Three plastic circuit breaker poles, 52.5 mm wide together, are clamped side by side for life by six of these fasteners. Each passes through a straight row of holes that narrow to 2.14 mm, and bears at both ends on the floor of a round recess 4.7 mm across and 1.2 mm deep, the two floors being 50.1 mm apart. Other devices stand against both sides, so nothing may project from the recesses; the case is glass-filled polyamide that must not crack when the joint is closed, it is used indoors and never reopened, and 3 million fasteners are needed a year.

A permanent joint through 50.1 mm of plastic, 3 million times a year, calls for a rivet: it needs no thread and cannot shake loose. I cold head it from C10C, which is soft enough to form at both ends, and zinc plate it.

The 2 mm shank passes the 2.14 mm holes. The head is 4 mm across and 0.8 mm high, so it lies 0.4 mm below the side face.

The tail is hollow, with a 1.2 mm bore. Only a ring of π/4 x (2² - 1.2²) = 2.0 mm² has to be spread, against 3.1 mm² for a solid end, which is gentler on the plastic. The bore ends 1 mm inside the grip, so the rest of the shank stays solid. Once the poles are stacked, the tail is flared to a collar 3 mm across and 0.35 mm thick, which also stays inside its recess.

The part in FreeCAD (millimetres):

```python
"""Rivet."""

import FreeCAD as App
import Part
from FreeCAD import Vector

PITCH = 17.5
RIVET_D = 2
RIVET_HEAD_D = 4
RIVET_HEAD_H = 0.8
RIVET_SINK = 1.2
RIVET_GRIP = 3 * PITCH - 2 * RIVET_SINK
TAIL_BORE, FLARE_D, FLARE_T = 1.2, 3, 0.35  # the rivet's hollow tail


def rivet_section(tail):
    """Half a rivet, with its tail's corners measured from the face that it grips."""
    shank, head, bore, face = RIVET_D / 2, RIVET_HEAD_D / 2, TAIL_BORE / 2, RIVET_GRIP / 2
    return [(0, 1 - face), (bore, 1 - face), *[(r, -face - z) for r, z in tail], (shank, face), (head, face),
            (head, face + RIVET_HEAD_H - 0.15), (head - 0.15, face + RIVET_HEAD_H), (0, face + RIVET_HEAD_H)]


profile = rivet_section([(TAIL_BORE / 2, FLARE_T), (FLARE_D / 2, FLARE_T), (FLARE_D / 2, 0), (RIVET_D / 2, 0)])

points = [Vector(r, 0, z) for r, z in profile]
section = Part.Face(Part.makePolygon(points + points[:1]))

result = section.revolve(Vector(0, 0, 0), Vector(0, 0, 1), 360)
Part.show(result)
```
